On a small strip cutter this part holds down a loose steel guide, 2.66 mm thick, that lies on the deck against a fence; it must swivel to reach different spots and lift clear when loosened. Taking the deck under its M4 thumbscrew as datum, the fence is 2 mm high and ends 7 mm in front of the screw's axis, where the guide begins; a boss 8 mm across and 2.3 mm high surrounds the screw and carries a 5.2 mm spring that works at 3 mm length, and the screw's 9 mm head comes down to 12 mm. Finger-tight, the screw pulls about 300 N, and 6,000 pieces are needed a year.

An arch with two toes lets one screw press the guide while the other toe stands on the deck. The front toe's underside is 2.66 mm higher than the rear one's, so the bridge sits level with the guide under it. The toes bear about 17 and 12 mm from the screw, which gives the guide two fifths of the force, about 120 N.

The arch is 6 mm above the deck and passes over fence and guide. Its 8.5 mm hub reaches from 5.3 to 12 mm, to meet spring and screw head. A 4.3 mm hole lets it swivel. At that hole, where the hub's draft leaves a mean height of 6.56 mm, bending is 2,090 N·mm on 4.2 × 6.56² / 6 = 30.1 mm³, or 69 MPa, which A380 carries.

Die casting gives the curved shape directly. It parts along the middle of the 5.5 mm width, with draft and rounded edges on both flanks, and the hole is drilled. The hub's two end faces reach 4.25 mm into each die half, and without draft they would drag. Both therefore have 2.5° like the rest, and fall back 0.19 mm from the parting line to the rim. Under the spring that is 0.1 mm, which it takes up. The top one is cast 0.3 mm proud, so that 0.11 mm is left to cut even at the rim, and is spot-faced to 12 mm when the hole is drilled, so that the screw head bears flat.

The model, in CadQuery:

```python
"""Clamp bridge."""

import math

import cadquery as cq

DRAFT = 2.5
GUIDE_T = 2.66
BRIDGE_W, BRIDGE_EDGE_R, BRIDGE_H, ARCH_Z = 5.5, 1.6, 11.8, 6
BRIDGE_OUTLINE = [(-14.8, 0, 2), (-9.5, 0, 2.5), (-6.5, ARCH_Z, 4), (9, ARCH_Z, 14), (15.5, GUIDE_T, 4),
                  (20, GUIDE_T, 2), (20, 7.8, 3), (10, BRIDGE_H, 35), (-12.5, BRIDGE_H, 11)]
HUB_D, HUB_Z0, HUB_Z1, HUB_HOLE, HUB_BLEND = 8.5, 5.3, 12, 4.3, 1
HUB_STOCK, SPOT_D = 0.3, 10.5  # the hub's top is cast proud and spot-faced to HUB_Z1


def outline(corners, x=0, inset=0):
    """A closed wire parallel to YZ from counterclockwise (u, v, corner radius), moved inward by inset."""
    wire = cq.Workplane("YZ", origin=(x, 0, 0))
    for i, (u, v, r) in enumerate(corners):
        corner = cq.Vector(u, v)
        back = (cq.Vector(*corners[i - 1][:2]) - corner).normalized()
        ahead = (cq.Vector(*corners[(i + 1) % len(corners)][:2]) - corner).normalized()
        half = back.getAngle(ahead) / 2
        inward = (back + ahead).normalized()
        center = corner + inward * (r / math.sin(half))
        tangent = r / math.tan(half)
        convex = back.cross(ahead).z < 0
        scale = (r - inset) / r if convex else (r + inset) / r
        start, mid, end = [
            (center + (p - center) * scale).toTuple()[:2]
            for p in (corner + back * tangent, center - inward * r, corner + ahead * tangent)
        ]
        wire = wire.lineTo(*start) if i else wire.moveTo(*start)
        wire = wire.threePointArc(mid, end)
    return wire.close().val()


def drafted(corners, height, angle):
    """A prism on the YZ plane that narrows toward +x."""
    inset = height * math.tan(math.radians(angle))
    return cq.Solid.makeLoft([outline(corners), outline(corners, height, inset)], True)


def parted_body(corners, width, edge_r):
    """A casting parted on x = 0, with draft and rounded edges toward both flanks."""
    return (
        cq.Workplane(obj=drafted(corners, width / 2, DRAFT))
        .faces(">X").edges().fillet(edge_r)
        .mirror("YZ", union=True)
    )


def is_hub_joint(edge):
    """Curved edges where the hub's wall meets the bridge."""
    on_wall = all(abs(math.hypot(p.x, p.y) - HUB_D / 2) < 0.01 for p in edge.positions([0, 0.5, 1]))
    return on_wall and edge.geomType() not in ("CIRCLE", "LINE")


def hub_relief(z, way):
    """What draft takes off the hub's end at z, toward both flanks; way is 1 on top and -1 below."""
    reach = SPOT_D / 2
    rim = z - way * reach * math.tan(math.radians(DRAFT))
    corners = [(0, z), (reach, rim), (reach, z + way), (-reach, z + way), (-reach, rim)]
    return cq.Workplane("XZ", origin=(0, reach, 0)).polyline(corners).close().extrude(2 * reach)


def bridge_casting():
    """The short arm stands on the deck, the long one on the guide."""
    hub = cq.Workplane("XY", origin=(0, 0, HUB_Z0)).circle(HUB_D / 2).extrude(HUB_Z1 + HUB_STOCK - HUB_Z0)
    return (
        parted_body(BRIDGE_OUTLINE, BRIDGE_W, BRIDGE_EDGE_R)
        .union(hub)
        .edges().filter(is_hub_joint).fillet(HUB_BLEND)
        .cut(hub_relief(HUB_Z0, -1))
        .cut(hub_relief(HUB_Z1 + HUB_STOCK, 1))
    )


hole = cq.Workplane("XY").circle(HUB_HOLE / 2).extrude(2 * HUB_Z1)

spot_face = cq.Workplane("XY", origin=(0, 0, HUB_Z1)).circle(SPOT_D / 2).extrude(HUB_Z1)

result = bridge_casting().cut(spot_face).cut(hole)
```
